This part joins a robot's upper arm tube to its shoulder reducer. x runs along the arm from the shoulder axis. z runs along that axis, away from the reducer, from the tube's centre line.

- Reducer output: face at z -71, 135 mm diameter, eight M12 threads on a 94 mm circle, and a 10 mm dowel at x 47. Around it the fixed case reaches z -77 within 153 mm diameter, and its screws z -91 within 183 mm. The arm closes the reducer's grease room: a 70 x 2 mm O-ring lies in the output's face, and the grease needs an M10 x 1 port on the axis.
- Tube: 120 mm, its end at x 80, turned for 70 mm to suit a 119.5 mm bore, with a 7 mm land at each end of that length. It has four M6 threads at x 132, 30° and 60° to each side of +z.
- Three cables enter on the axis from +z. Their couplings, up to 36 mm long, lie inside and need hand access.
- Fixed stops, 16 mm across, meet the arm at 107 mm radius, z -89, on two opposite flanks 32 mm apart, centred 12.5° from x toward +y. Force: 20 kN, at which the stops' soft aluminium gives in an overrun; the drive's peak alone makes 12.6 kN.
- Zero mark of the joint: a 4 mm hole in the rim, 60° from x toward +y, in line with the fixed one when the arm leans back 30°.
- Peak torque: 1,350 N m. Dust and spray.
- 200 yearly.

A hollow elbow of this shape, 200 times a year, suits a sand casting in A356-T6 round one core, milled from three sides and drilled from five more.

A 21 mm web, spot-faced to 18 mm under the screws, bears on the reducer's output. Eight M12 screws at 50 kN each hold 8 x 50 x 0.15 x 47 = 2,800 N m by friction, about twice the peak. The dowel only sets the angle, so its slot is 1 mm longer than the pin, toward the axis. A recess of 157 mm clears the reducer's case by 2 mm.

The tube sits 70 mm deep in a 150 mm collar. Its two turned lands are 62 mm apart and take the peak moment as 22 kN each, about 30 MPa. A hit on a stop while the drive brakes adds 20 x 107 = 2,140 N m, which makes 56 kN and 79 MPa, still well under the casting's yield of some 165 MPa. Four countersunk M6 holes add screws to the bond.

On the far side a 120 mm opening lets a hand reach the carrier screws and couplings, and supports the core. Six M3 threads hold its cover. A cast lug for the stops stands beyond the hub's rim and ends at z -100, so it covers the stops' full height.

CAD program (FreeCAD, mm):

```python
"""Lower hub."""

import math

import FreeCAD as App
import Part
from FreeCAD import Vector

COUNTERSINK = 2.24  # ISO 10642: head over thread diameter
DRILL_POINT, JIG_POINT = 140, 118  # of carbide drills, and of the twist drills used in a jig
LEAD_IN = 0.5  # chamfer on every seat and spigot
STOCK = 3  # left on the castings for machining
DRAFT = 1.2
PRINT_L = 35  # cores run this far out of a casting's mouth
PLUG_D = 10
PLUG_PITCH = 1
PLUG_TAP = 10
WASHER_D = 24  # ISO 7089, M12
DOWEL_L = 30
DOWEL_TRAVEL = 1  # a pilot centres each link, so its dowel only clocks it, in a slot that points at the axis
ZERO_D, ZERO_DEPTH = 4, 4


def circle(pcd, count, start=0):
    turns = [math.radians(start + 360 * k / count) for k in range(count)]
    return [(pcd / 2 * math.cos(t), pcd / 2 * math.sin(t)) for t in turns]


def up(z):
    return App.Placement(Vector(0, 0, z), App.Rotation())


def down(z):
    return App.Placement(Vector(0, 0, z), App.Rotation(Vector(1, 0, 0), 180))


def ahead(x):
    return App.Placement(Vector(x, 0, 0), App.Rotation(Vector(0, 1, 0), 90))


def around(x, radius, angle):
    """A face on a round link, angle degrees from its far side."""
    way = Vector(0, math.sin(math.radians(angle)), math.cos(math.radians(angle)))
    return App.Placement(way * radius + Vector(x, 0, 0), App.Rotation(Vector(0, 0, 1), way))


def radial(radius, angle, z):
    """A face that looks away from the z axis."""
    way = Vector(*circle(2, 1, angle)[0], 0)
    return App.Placement(way * radius + Vector(0, 0, z), App.Rotation(Vector(0, 0, 1), way))


ARM_OFFSET = 125
LEAN = 30
REDUCER_PILOT, REDUCER_CARRIER, REDUCER_FACE = 153, 135, 52
OUTPUT_SPOTS = circle(94, 8, 22.5)
OUTPUT_CLEARANCE = 13.5
DOWEL_X, DOWEL_D = 47, 10
SHOULDER_SEAT = 2
SHOULDER_BACK = 90
SHOULDER_FORWARD = 115
SHOULDER_LUG_W, SHOULDER_LUG_R, SHOULDER_LUG_Z = 32, 118, 25
SHOULDER_LUG_ANGLE = (SHOULDER_FORWARD - SHOULDER_BACK) / 2
ARM_TUBE_D, ARM_TUBE_WALL, COLLAR_D = 120, 5, 150
SKIM = 0.5  # turned off the ends of a drawn tube
ARM_SOCKET_D = ARM_TUBE_D - SKIM
LOWER_END = 150
LOWER_SOCKET = 70
ARM_TUBE_FROM = LOWER_END - LOWER_SOCKET
SOCKET_SCREW_ANGLES = (-60, -30, 30, 60)  # on the far side
SOCKET_SCREW_M, SOCKET_SCREW_CLEARANCE = 6, 6.6
LOWER_R, LOWER_FACE, LOWER_BARREL_R = 98, -88, 93
LOWER_ROWS = [(-LOWER_R, LOWER_R, -75, 75, 2, 2.4), (25, 93, -75, 75, 2, 2.4), (55, 84, -75, 75, 2, 2.3), (90, 77, -75, 75, 2, 2.1), (120, 75, -75, 75, 2, 2), (LOWER_END + STOCK, 75, -75, 75, 2, 2)]
LOWER_ROOM_ROWS = [(-88, 88, -50, 42, 2.6, 4), (25, 85, -50, 42, 2.6, 4), (55, 76, -50, 42, 2.6, 4), (74, 69, -50, 42, 2.6, 3)]
LOWER_MOAT = (128, 166, -61)  # cored round the boss of the carrier screws: inside, outside, floor
LOWER_CARRIER = SHOULDER_SEAT + REDUCER_FACE - ARM_OFFSET
LOWER_WEB, LOWER_THROAT = 18, 80
COVER_D, COVER_OPENING = 140, 120
COVER_SPOTS = circle(130, 6, 30)
LOWER_COVER_Z = 51
LOWER_SCREW_X = LOWER_END - 18


def spline(points, start, end):
    """A cubic through the points at parameters 0, 1, 2..., with these derivatives at its ends."""
    n = len(points) - 1
    sweep = [(points[0] + start * (1 / 3), 0)]
    for k in range(1, n):
        low = 1 / 4 if k == 1 else 1 / 6
        high = 1 / 4 if k == n - 1 else 1 / 6
        g, h = sweep[-1]
        pivot = 1 - low - high - low * h
        sweep.append(((points[k] - g * low) * (1 / pivot), high / pivot))
    poles = [points[-1], points[-1] - end * (1 / 3)]
    for g, h in sweep[:0:-1]:
        poles.append(g - poles[-1] * h)
    poles += [sweep[0][0], points[0]]
    curve = Part.BSplineCurve()
    curve.buildFromPolesMultsKnots(poles[::-1], [4] + [1] * (n - 1) + [4], [float(k) for k in range(n + 1)], False, 3)
    return curve.toShape()


def section(x, half, z0, z1, above, below):
    """The outline across X at x: half the width at height 0, z0 to z1 high. above, below: 2 is an ellipse, 6 nearly square."""
    edges = []
    for high, power in ((z1, above), (z0, below)):
        turns = [k * math.pi / 400 for k in range(401)]
        rise = [abs(math.sin(t)) ** (2 / power) if 0 < k < 400 else 0 for k, t in enumerate(turns)]
        fine = [Vector(x, half * math.copysign(abs(math.cos(t)) ** (2 / power), math.cos(t)), high * r) for t, r in zip(turns, rise)]
        legs = [b - a for a, b in zip(fine, fine[1:])]
        run = [0]
        for a, b in zip([legs[0], *legs], legs):
            run.append(run[-1] + b.Length + 20 * a.getAngle(b))  # points lie closer in the corners
        points, i = [fine[0]], 0
        for k in range(1, 12):
            s = run[-1] * k / 12
            while run[i + 1] <= s:
                i += 1
            points.append(fine[i] + (fine[i + 1] - fine[i]) * ((s - run[i]) / (run[i + 1] - run[i])))
        points.append(fine[-1])
        way = Vector(0, 0, math.copysign((points[1] - points[0]).Length, high))
        edges.append(spline(points, way, way * -1))
    return Part.Wire(edges)


def rounded(row, depth):
    """Rows that close an end over depth, as a dome."""
    x, half, z0, z1, above, below = row
    return [(x + depth * (1 - math.sqrt(1 - f * f)), half * f, z0 * f, z1 * f, above, below)
            for f in (0.12, 0.2, 0.3, 0.4, 0.5, 0.6, 0.7, 0.8, 0.87, 0.93, 0.97, 0.99, 1)]


def even(rows):
    """Rows at even steps, on curves that pass through the given ones and never overshoot them."""
    steps = [math.hypot(b[0] - a[0], max(abs(v - u) for u, v in zip(a[1:4], b[1:4]))) for a, b in zip(rows, rows[1:])]
    rates = [[(v - u) / h for u, v in zip(a, b)] for a, b, h in zip(rows, rows[1:], steps)]
    slopes = [rates[0], *([2 * p * q / (p + q) if p * q > 0 else 0 for p, q in zip(a, b)] for a, b in zip(rates, rates[1:])), rates[-1]]
    out, count = [], min(max(round(sum(steps) / 12), 20), 40)
    for i in range(count):
        s, k = i * sum(steps) / (count - 1), 0
        while k < len(steps) - 1 and s > steps[k]:
            s, k = s - steps[k], k + 1
        t, h = s / steps[k], steps[k]
        out.append([(1 + 2 * t) * (1 - t) ** 2 * a + t * (1 - t) ** 2 * h * p + t * t * (3 - 2 * t) * b + t * t * (t - 1) * h * q
                    for a, b, p, q in zip(rows[k], rows[k + 1], slopes[k], slopes[k + 1])])
    return out


def body(rows, depth):
    """A smooth solid along X through rows (x, half width, z0, z1, fullness above, fullness below).
    A dome of this depth closes the start inside the first x."""
    rows = even(rounded(rows[0], depth) + rows[1:])
    return Part.makeLoft([section(*row) for row in rows], True, False, False, 8)


def turn(profile, face=App.Placement()):
    """Revolves an outline of (diameter, z) about the face's normal."""
    points = [Vector(d / 2, 0, z) for d, z in profile]
    outline = Part.Face(Part.makePolygon(points + points[:1]))
    solid = outline.revolve(Vector(0, 0, 0), Vector(0, 0, 1), 360)
    solid.Placement = face
    return solid


def seat_outline(faced, steps, above=30):
    outline, top = [(0, above), (faced, above), (faced, 0)], 0
    for d, depth, lead_in in steps:
        outline += [(d + 2 * LEAD_IN, top), (d, top - LEAD_IN)] if lead_in else [(d, top)]
        top = -depth
        outline.append((d, top))
    return outline + [(0, top)]


def hole_outline(d, depth, thread=None, sink=None, point=None, above=2):
    outline = [(0, above), (d, above)]
    if thread:
        wide, length = thread
        outline = [(0, above), (wide, above), (wide, -length), (d, -length)]
    elif sink:
        outline = [(0, above), (sink + 2 * above, above), (d, (d - sink) / 2)]
    tip = d / 2 / math.tan(math.radians(point / 2)) if point else 0
    return outline + [(d, -depth), (0, -depth - tip)]


def drill(solid, outline, face, spots=((0, 0),)):
    return solid.cut([turn(outline, face * App.Placement(Vector(x, y, 0), App.Rotation())) for x, y in spots])


def rounded_rectangle(length, width, r, z):
    x, y = length / 2 - r, width / 2 - r
    arcs = [Part.makeCircle(r, Vector(cx, cy, z), Vector(0, 0, 1), 90 * k, 90 * k + 90)
            for k, (cx, cy) in enumerate([(x, y), (-x, y), (-x, -y), (x, -y)])]
    edges = []
    for a, b in zip(arcs, arcs[1:] + arcs[:1]):
        edges += [a, Part.makeLine(a.Vertexes[-1].Point, b.Vertexes[0].Point)]
    return Part.Wire(edges)


def lower_hub_skin():
    height = -12 - LOWER_FACE + STOCK
    barrel = Part.makeCone(LOWER_BARREL_R - 1, LOWER_BARREL_R + 1, height, Vector(0, 0, -12 - height))
    barrel.rotate(Vector(0, 0, 0), Vector(0, 0, 1), SHOULDER_LUG_ANGLE)  # its seam lies inside the lug

    # lug of the stop
    height = ARM_OFFSET - SHOULDER_LUG_Z - 40
    lean = height * math.tan(math.radians(DRAFT))
    lug = Part.makeLoft([rounded_rectangle(36, SHOULDER_LUG_W + 2, 2.5, -40),
                         rounded_rectangle(36 - 2 * lean, SHOULDER_LUG_W + 2 - 2 * lean, 2.5 - lean, -40 - height)], True, True)
    lug.translate(Vector(SHOULDER_LUG_R - 18, 0, 0))
    lug.rotate(Vector(0, 0, 0), Vector(0, 0, 1), SHOULDER_LUG_ANGLE)

    return body(LOWER_ROWS, LOWER_R).fuse(barrel).fuse(lug)


def lower_hub_room():
    inside, outside, floor = LOWER_MOAT
    moat = turn([(0, -49), (inside - 4, -49), (inside + 4, floor), (outside - 6, floor), (outside, floor + 3), (outside, -5), (0, -5)])
    moat = moat.common(Part.makeBox(160, 200, 80, Vector(LOWER_ROOM_ROWS[-1][0] - 14 - 160, -100, -70)))
    room = moat.fuse(body(LOWER_ROOM_ROWS, -LOWER_ROOM_ROWS[0][0]))
    room = room.fuse(Part.makeCylinder(LOWER_THROAT / 2, LOWER_END - 60, Vector(60, 0, 0), Vector(1, 0, 0)))
    tube_from = ARM_TUBE_FROM + STOCK
    room = room.fuse(Part.makeCylinder(ARM_TUBE_D / 2 - ARM_TUBE_WALL, LOWER_END + PRINT_L - tube_from, Vector(tube_from, 0, 0), Vector(1, 0, 0)))
    return room.fuse(Part.makeCone(COVER_OPENING / 2 - 3, COVER_OPENING / 2 - 5, 75, Vector(0, 0, 20)))


hub = lower_hub_skin().cut(lower_hub_room())

# seats
hub = hub.cut(turn(seat_outline(2 * LOWER_BARREL_R + 4, [(REDUCER_PILOT + 4, LOWER_CARRIER - 4 - LOWER_FACE, False), (REDUCER_CARRIER, LOWER_CARRIER - LOWER_FACE, True)]), down(LOWER_FACE)))
hub = hub.cut(turn(seat_outline(COVER_D + 1, [(COVER_OPENING, 24, False)]), up(LOWER_COVER_Z)))
hub = hub.cut(turn(seat_outline(COLLAR_D + 4, [(ARM_SOCKET_D, LOWER_SOCKET, True)]), ahead(LOWER_END)))

# carrier screws and their spot faces
hub = drill(hub, hole_outline(OUTPUT_CLEARANCE, LOWER_WEB + 1), down(LOWER_CARRIER), OUTPUT_SPOTS)
hub = drill(hub, hole_outline(WASHER_D + 1, LOWER_WEB), up(LOWER_CARRIER + 2 * LOWER_WEB), OUTPUT_SPOTS)

# M3 cover screws
hub = drill(hub, hole_outline(2.5, 6 + 3 * 0.5, thread=(3, 6), point=DRILL_POINT), up(LOWER_COVER_Z), COVER_SPOTS)

# grease port
hub = drill(hub, hole_outline(PLUG_D - PLUG_PITCH, LOWER_WEB + STOCK + 1, thread=(PLUG_D, PLUG_TAP)), up(LOWER_CARRIER + LOWER_WEB + STOCK))

# socket screws
for angle in SOCKET_SCREW_ANGLES:
    hub = drill(hub, hole_outline(SOCKET_SCREW_CLEARANCE, (COLLAR_D - ARM_TUBE_D) / 2 + 1, sink=COUNTERSINK * SOCKET_SCREW_M), around(LOWER_SCREW_X, COLLAR_D / 2, angle))

# zero hole
hub = drill(hub, hole_outline(ZERO_D, ZERO_DEPTH, point=JIG_POINT), radial(LOWER_BARREL_R - 0.5, 90 - LEAN, LOWER_FACE + 7))

# dowel slot
x0, x1, r, z = DOWEL_X - DOWEL_TRAVEL / 2, DOWEL_X + DOWEL_TRAVEL / 2, DOWEL_D / 2, LOWER_CARRIER
slot = Part.Wire([
    Part.makeLine(Vector(x0, -r, z), Vector(x1, -r, z)),
    Part.Arc(Vector(x1, -r, z), Vector(x1 + r, 0, z), Vector(x1, r, z)).toShape(),
    Part.makeLine(Vector(x1, r, z), Vector(x0, r, z)),
    Part.Arc(Vector(x0, r, z), Vector(x0 - r, 0, z), Vector(x0, -r, z)).toShape(),
])
hub = hub.cut(Part.Face(slot).extrude(Vector(0, 0, DOWEL_L / 2 + 1)))

result = hub.removeSplitter()
Part.show(result)
```
